When a drone's folding arm is unlocked, friction should take about half the force out of its drop. Two disc springs on the M6 hinge bolt supply 660 N, and this part carries that force through one cheek of the hinge fork to the moving tongue. The cheek is 14.6 mm thick with a 9 mm bore. On the inside, the flange of the tongue's plastic bush, 12 mm across, lies 0.4 mm beyond the cheek. On the outside, the first spring bears with its inner edge, which is 6.2 mm in diameter. The part must stay free to slide as the bush wears, and it works outdoors in spray. 400 a year.

The spring force has to reach the tongue without being lost against the cheek, so the part must be longer than the cheek is thick. At 15.5 mm it bridges the 0.4 mm gap inside and still stands 0.5 mm proud outside. If the nut is tightened to follow the wear, the springs therefore stay off the fork until 0.5 mm has worn away in all, from this flange and from that of the tongue's second bush, which rubs on the other cheek.

A plain sleeve is enough. Its outside is 8.95 mm, which slides in the 9 mm bore, and its 6.1 mm bore clears the M6 bolt. The end ring from 6.1 to 8.95 mm catches the spring's 6.2 mm inner edge. The section is 34 mm², so 660 N gives about 20 MPa, which the plastic flange also sees.

The sleeve is turned, drilled and parted off from 303 stainless bar. That steel machines freely and will not rust fast in the bore, which would disable the brake.

The part in build123d (millimetres):

```python
"""Brake sleeve."""

from build123d import *

SLIDE_PLAY = 0.05
PIVOT_HOLE = 6.1
BRAKE_SLEEVE_D, BRAKE_SLEEVE_L = 9, 15.5  # slides in one cheek and presses the tongue against the other: 1.6 N m of friction
CUT = Mode.SUBTRACT
ON_BASE = (Align.CENTER, Align.CENTER, Align.MIN)


def rod(diameter, start, end, at=Location(), mode=Mode.ADD):
    """A cylinder along the Z of a place."""
    with Locations(at * Pos(0, 0, min(start, end))):
        Cylinder(diameter / 2, abs(end - start), align=ON_BASE, mode=mode)


with BuildPart() as sleeve:
    rod(BRAKE_SLEEVE_D - SLIDE_PLAY, 0, BRAKE_SLEEVE_L)
    rod(PIVOT_HOLE, 0, BRAKE_SLEEVE_L, mode=CUT)

result = sleeve.part
```
